The last wheel of a hull-collecting drum has open spokes, which must be closed off from grass and hulls, and the drum must be held at its distance from the side bracket. Taking the wheel's hub face as datum, that face is 33 mm across, the wheel's rim (104 mm radius) stands 0.15 mm further back, and a 35 mm thrust washer lies against the bracket 29.2 mm outward, all on a fixed 25.4 mm shaft. The part passes on 28 to 56 N of thrust, may turn with the wheel or lag behind it, and stays outdoors; 4,000 are made a year.

Closing the spokes and keeping the distance are one job for one polypropylene moulding: a flat disc with a long hub. It must be a black, UV-stabilised grade, as plain polypropylene turns brittle in the sun. The disc is 3 mm thick and 103 mm in radius, just inside the rim, so it covers the spokes without standing out into the grass.

A boss 0.8 mm high and 33 mm across bears on the wheel's hub. It holds the disc about 0.95 mm off the rim, so the two can turn at different speeds without rubbing. Outward, the hub runs 28.4 mm to the thrust washer, which makes up the 29.2 mm. Its bore is 25.8 mm at the disc and opens with 0.75° of draft, so it runs free on the shaft. The hub's wall is about 4 mm at the disc, and a 1.5 mm fillet eases the corner between them.

The model, in OpenSCAD:

```openscad
/*
End disc. Z runs outward along the shaft from the disc's inner face, which lies
0.8 mm outward of the wheel's hub face.
*/

$fn = 96;

DRAFT = 0.75;
DISC_R = 103;
DISC_T = 3;
DISC_HUB = 28.4;
DISC_BOSS = 0.8;  // bears on the last hub, and keeps the disc off its rim
SHAFT_D = 25.4;
HUB_D = 33;
HUB_BORE = SHAFT_D + 0.4;
FILLET = 1.5;

// Draft of a face over a height from the parting plane at z = 0.
function lean(height) = abs(height) * tan(DRAFT);

function arc(centre, r, from, to, n = $fn / 4) =
    [for (i = [0:n]) let (a = from + (to - from) * i / n) centre + r * [cos(a), sin(a)]];

// root of the hub and rim of the disc
root_z = DISC_T + FILLET;
root = [(HUB_D + 1) / 2 - lean(root_z) + FILLET / cos(DRAFT), root_z];
rim_z = DISC_T - FILLET;
rim = [DISC_R - lean(rim_z) - FILLET / cos(DRAFT), rim_z];

// Half section of the drafted disc, hub and boss: x is the radius, y the height.
section = concat(
    [
        [HUB_BORE / 2, 0],
        [HUB_BORE / 2 + lean(DISC_BOSS), -DISC_BOSS],
        [HUB_D / 2 - lean(DISC_BOSS), -DISC_BOSS],
        [HUB_D / 2, 0],
        [DISC_R, 0]
    ],
    arc(rim, FILLET, DRAFT, 90),
    arc(root, FILLET, 270, 180 + DRAFT),
    [
        [(HUB_D + 1) / 2 - lean(DISC_HUB), DISC_HUB],
        [HUB_BORE / 2 + lean(DISC_HUB), DISC_HUB]
    ]
);

module disc() {
    rotate_extrude($fn = 360)
        polygon(section);
}

disc();
```
